An upright plate at the end of a moving fixture carries one bearing of a turning cradle, and needs propping from behind when the shuttle brakes. Two props stand on the 10 mm base plate, centred 70 mm to each side of the middle, against the upright's rear face; there the upright is 150 mm wide up to a height of 44 mm. Each must take a push of 270 N at 40 mm above the base. The cradle sweeps a radius of 86 mm about an axis 123 mm above the base on the centreline. Behind the upright, 130 mm of base is free. Screws can come only from below, through the base. 160 are needed a year.

Each prop is a low wedge, 10 mm thick, 110 mm long and 40 mm high, milled from 6061-T6. Its upright edge bears on the plate in front, and its height stays within the 44 mm of full width there. The inner top corner lies 105 mm from the cradle's axis, so it clears the sweep by 19 mm.

Two M5 threads in the underside, 15 and 50 mm from the upright, hold it down. The push tries to tip it over its far end: 270 N x 40 mm / 95 mm is about 114 N, even if the first screw carries it all. The long foot is what keeps that force small.

The top slopes away to 8 mm at the far end, where little bending is left. The prop only bears on the upright, so it helps in one direction.

The model, in build123d:

```python
"""Gusset."""

from build123d import *

DOWN = (0, 0, -1)
RIGHT = (1, 0, 0)
CUT = Mode.SUBTRACT
PITCH = {3: 0.5, 4: 0.7, 5: 0.8, 6: 1, 8: 1.25, 12: 1.75, 16: 2}
CORE = {3: 2.5, 4: 3.3, 5: 4.2, 6: 5, 8: 6.8, 12: 10.2, 16: 14}
GUSSET_T = 10
GUSSET_SCREWS = (15, 50)
GUSSET = [(0, 0), (110, 0), (110, 8), (60, 40, 20), (0, 40)]


def facing(point, out, x=None):
    """The place at a point whose z points out."""
    return Plane(point, x_dir=x, z_dir=out).location


def holes(points, out, d, depth):
    """Holes into the face that looks out."""
    with Locations(*(facing(p, out) for p in points)):
        Cylinder(d / 2, depth, align=(Align.CENTER, Align.CENTER, Align.MAX), mode=CUT)


def tapped(points, out, m, depth):
    """Blind threads, drilled four pitches deeper."""
    holes(points, out, m, depth)
    holes(points, out, CORE[m], depth + 4 * PITCH[m])


def outline(points):
    """A sketch through corners (x, y) or (x, y, radius)."""
    with BuildSketch() as sketch:
        Polygon(*(p[:2] for p in points), align=None)
        for x, y, r in (p for p in points if len(p) == 3):
            fillet(sketch.vertices().sort_by_distance((x, y, 0))[0], r)
    return sketch.sketch


def along_x(sketch, start, end, mode=Mode.ADD):
    """Extrudes a sketch drawn in y and z."""
    extrude(Plane.YZ.offset(start) * sketch, end - start, dir=RIGHT, mode=mode)


with BuildPart() as gusset:
    along_x(outline(GUSSET), -GUSSET_T / 2, GUSSET_T / 2)
    tapped([(0, y, 0) for y in GUSSET_SCREWS], DOWN, 5, 13)

result = gusset.part
```
